The upper end of a small air cylinder needs a plug that seals it, guides the piston rod and stops the piston; the air reaches 8 bar and the yearly need is 3,000. Taking its face toward the piston as datum, it sits in a 28 mm seat, 8.15 mm deep, under a flat guide head that holds it down against 453 N. The ground rod is 7.95 mm in diameter, and its 14 mm head comes down to 6.2 mm above the datum at the bottom of the stroke. The piston lands with up to 393 N on a ring of 8.6 to 14.3 mm diameter, and there is grease but no oil in the air.

Acetal runs well on a ground, greased rod, so the plug is its own bearing and needs no bush. I turn it from rod, with outside, seal grooves and bore in one chucking, so that they are concentric.

It is 8 mm high, 0.15 mm less than the seat, so the head never clamps it; the air holds it up against the head. An O-ring groove of 24.8 mm diameter seals the outside and squeezes a 2 mm cord by 20 per cent. A second groove inside the 8 mm bore, 11 mm in diameter, holds the rod seal.

A dish of 15 mm diameter and 2.1 mm depth in the upper face takes the rod's head with 0.3 mm to spare below. The landing piston presses with 393 N on about 100 mm², under 4 MPa, which acetal bears easily.

The part in OpenSCAD (millimetres):

```openscad
// Chamber plug. Origin: the face that stops the piston.

$fn = 96;
eps = 0.01;

LEAD_IN = 0.3;
SEAT_D = 28;
ROD_D = 8;
PLUG_D = 27.9;
PLUG_H = 8;
PLUG_GROOVE_D = 24.8;
PLUG_GROOVE_Z = 2.5;
PLUG_GROOVE_W = 2.65;
DISH_D = 15;  // room for the rod's head
DISH_DEPTH = 2.1;
GLAND_D = 11;
GLAND_Z = 2.3;
GLAND_W = 2.15;

// The room of a hole that runs down from z = 0, through its [diameter, depth] corners.
module stepped_hole(steps) {
    rotate_extrude()
        polygon(concat(
            [[0, -steps[0][1]]],
            [for (s = steps) [s[0] / 2, -s[1]]],
            [[0, -steps[len(steps) - 1][1]]]
        ));
}

// The two corners of a hole's lead-in.
function mouth(d, lead = LEAD_IN, depth = 0) =
    [[d + 2 * lead, depth], [d, depth + lead]];

module bore() {
    stepped_hole(concat(
        [[DISH_D, -eps], [DISH_D, DISH_DEPTH]],
        mouth(ROD_D, depth = DISH_DEPTH),
        [
            [ROD_D, PLUG_H - LEAD_IN],
            [ROD_D + 2 * LEAD_IN, PLUG_H],
            [ROD_D + 2 * LEAD_IN, PLUG_H + eps]
        ]
    ));
}

// A cylinder with both rims chamfered.
module chamfered_cylinder(d, h, c) {
    rotate_extrude()
        polygon([
            [0, 0], [d / 2 - c, 0], [d / 2, c],
            [d / 2, h - c], [d / 2 - c, h], [0, h]
        ]);
}

module plug() {
    difference() {
        chamfered_cylinder(PLUG_D, PLUG_H, LEAD_IN);

        translate([0, 0, PLUG_GROOVE_Z])
            linear_extrude(PLUG_GROOVE_W)
                difference() {
                    circle(d = SEAT_D);
                    circle(d = PLUG_GROOVE_D);
                }

        translate([0, 0, PLUG_H])
            bore();

        translate([0, 0, GLAND_Z])
            cylinder(d = GLAND_D, h = GLAND_W);
    }
}

plug();
```
